- Keeps rain out where a drone's aerial stalk passes through the shell.
- Stalk: 24 mm in diameter, upright. Datum: its top end.
- Shell: 1.5 mm plastic with a 28 mm hole round the stalk. The shell slopes and curves, so the hole's edge lies anywhere from 5 to 15 mm below the datum.
- The shell is lifted off for service and must slide over the seal again.
- IP54, outdoors, in salt air.
- 30 a year.

The gap is 2 mm all round, but its edge wanders over 10 mm of height because the shell slopes. A flat washer would touch on one side only, so the seal is a sleeve.

It is cut from closed-cell foam tube with a 24 mm bore and a 3 mm wall. In the 2 mm gap the foam is squeezed by a third, which closes it and takes up a stalk that stands slightly off centre. Closed cells do not soak up water.

At 13 mm long, and set 4 mm below the top of the stalk, it covers the whole edge with at least 1 mm over at each end. The soft wall gives way when the shell is lifted off or put back. The sleeve's bore is glued to the stalk, as the shell would otherwise drag it along.

The part in build123d (millimetres):

```python
"""Aerial seal. Its lower end is at z = 0, and the stalk's top end at z = 17."""

from functools import cache
from build123d import *

FOAM_T = 3
AERIAL_SEAL_L = 13
AERIAL_D = 24
CUT = Mode.SUBTRACT


def boss(d, start, end, at=((0, 0),), on=Plane.XY, mode=Mode.ADD):
    """Cylinders at points of a plane, between two heights over it."""
    with Locations(*[on.location * Pos(x, y, (start + end) / 2) for x, y in at]):
        Cylinder(d / 2, abs(end - start), mode=mode)


def bore(d, start, end, at=((0, 0),), on=Plane.XY):
    boss(d, start, end, at, on, CUT)


def foam_sleeve(d, length):
    boss(d + 2 * FOAM_T, 0, length)
    bore(d, 0, length)


@cache
def make_aerial_seal():
    with BuildPart() as seal:
        foam_sleeve(AERIAL_D, AERIAL_SEAL_L)
    return seal.part


result = make_aerial_seal()
```
